Every motor we sell needs a permanent plate with its electrical data, readable for the life of the machine.

It goes on the side of a finned aluminium frame. Two fin tips, 22 mm apart and parallel to the motor's axis, form the flat that it lies on. Midway between them stand two bosses, 7.3 mm across at the top and level with the tips. They are 61 mm apart along the axis and tapped M3 for pan-head screws with 5.6 mm heads. The fins are 102 mm long.

The motor is hosed down and gets warm. There is no load on the plate beyond its screws. Corners must not catch a cleaning cloth. Make 6,000 a year.

The bosses fix the length: 71 mm puts 5 mm beyond each screw's centre, so the 5.6 mm heads sit wholly on the plate. The width is 37 mm. The two fins support the middle, and the edges overhang them by about 6.6 mm.

Soft aluminium, 1050-H14, does not rust under the hose and is easy to mark. At 0.61 mm it is pierced and blanked in one stroke of a compound die, which keeps holes and outline in register.

The two holes are 3.4 mm, clearance for M3, with 3.3 mm of metal to the plate's ends. The corners have a 2 mm radius so that they don't catch.

CAD program (build123d, mm):

```python
"""Rating plate."""

from build123d import *

CLEAR = {3: 3.4, 4: 4.5, 5: 5.5, 6: 6.6, 8: 9}
PLATE_W = 71
PLATE_H = 37
PLATE_T = 0.61
PLATE_CORNER = 2
PLATE_HOLES = 61
PLATE_SCREWS = [(0, -PLATE_HOLES / 2), (0, PLATE_HOLES / 2)]

with BuildPart() as plate:
    with BuildSketch():
        RectangleRounded(PLATE_H, PLATE_W, PLATE_CORNER)
        with Locations(PLATE_SCREWS):
            Circle(CLEAR[3] / 2, mode=Mode.SUBTRACT)
    extrude(amount=PLATE_T)

result = plate.part
```
